A payload panel hangs under a drone's frame on four posts. This part is the post at its front edge, where there are two; the two toward its rear are another part.

1. Distance between the frame plate's lower face and the panel's upper face: 62.5 mm.
2. The frame plate is 1.5 mm thick and the panel 3 mm. Each has a 3.4 mm hole on the post's axis, and the panel's is countersunk from below.
3. Just above the panel the post passes through a 6.4 mm hole in the hull's floor, which must not carry load.
4. The payload weighs 5 kg. Each post bears a quarter of it, doubled in a hard landing: 25 N.
5. The panel is taken off for service while the post stays put.
6. 600 posts a year, for outdoor use.

A load of 25 N is almost nothing for a metal rod, so threads and the hull's hole settle the size. A 6 mm bar leaves 1.5 mm of wall round an M3 thread and 0.2 mm of air each side in the 6.4 mm hole, so the hull's floor stays unloaded.

I turn it from 6061 bar to 62.5 mm, because its length sets the panel's height. Both ends are tapped M3, 10 mm deep. An M3 x 12 countersunk screw through the 3 mm panel then enters 9 mm without bottoming. The upper screw is separate, so the panel can come off while the post stays on the frame. Chamfers of 0.5 mm on both ends lead the post through the hull.

The part in CadQuery (millimetres):

```python
"""Nose post."""

import cadquery as cq

ARM_Z = 506  # height of the drone's arm tubes' axes above the ground
BRACKET = 32
EDGE = 0.5  # lead-ins and broken edges
PLATE_T = 1.5
LOWER_TOP = ARM_Z - BRACKET / 2
LOWER_Z = LOWER_TOP - PLATE_T
POST_D = 6
POST_THREAD = 10
BELLY_Z = 426
NOSE_POST_L = LOWER_Z - BELLY_Z


def chamfered_rod(d, length):
    return cq.Workplane("XY").circle(d / 2).extrude(length).faces("<Z or >Z").edges().chamfer(EDGE)


length = NOSE_POST_L

post = (
    chamfered_rod(POST_D, length)
    .faces(">Z").workplane().hole(3, POST_THREAD)  # M3
    .faces("<Z").workplane().hole(3, POST_THREAD)
)

result = post
```
